As a circuit breaker is racked into its cell, two pilots must bring its twelve-pin control plug into line before the contacts meet. Each is held in an 8 mm hole through the plug's laminate body, which is 36 mm thick and floats 2.5 mm every way, and it enters a hole in the cell made for 10 mm pilots, the pair standing 92 mm apart. The plug is pushed home with an estimated 60 N, all of which may land on one pilot's tip; the air is dry, nobody greases the pilots, and 800 are needed a year.

A pilot has to find its hole from further off than the plug can float. The cone narrows from 10 to 2 mm, so it catches from (10 − 2) / 2 = 4 mm off, against 2.5 mm of float. It is 14 mm long on a pilot that stands out 34 mm, so the last 20 mm of the stroke run on the full diameter, in line.

The slope turns 60 N of push into 60 × 14 / 4 = 210 N sideways. At the root of the 8 mm shank that gives 210 × 34 / 51 = 140 MPa.

The shank is 30 mm long and 0.05 mm oversize to grip the laminate. The step up to 10 mm rests on the body's face and takes the push, so the press fit doesn't have to.

It is turned from ground stainless 303 bar. The sliding surface is the bar's own and has no plating to wear off.

The part in FreeCAD (millimetres):

```python
"""Plug pilot."""

import FreeCAD as App
import Part
from FreeCAD import Vector

TIGHT = 0.05  # interference of a press fit
EDGE = 0.5  # chamfer of turned edges and lead-in of bores
PILOT_D = 10
PILOT_LONG = 34
PILOT_POINT = (2, 14)
PILOT_SHANK = (8, 30)

(shank, deep), (tip, cone) = PILOT_SHANK, PILOT_POINT
seat = (shank + TIGHT) / 2

lead = Part.makeCone(seat - EDGE, seat, EDGE, Vector(0, 0, -deep))
stem = Part.makeCylinder(seat, deep - EDGE, Vector(0, 0, EDGE - deep))
body = Part.makeCylinder(PILOT_D / 2, PILOT_LONG - cone)
point = Part.makeCone(PILOT_D / 2, tip / 2, cone, Vector(0, 0, PILOT_LONG - cone))

result = lead.multiFuse([stem, body, point]).removeSplitter()
Part.show(result)
```
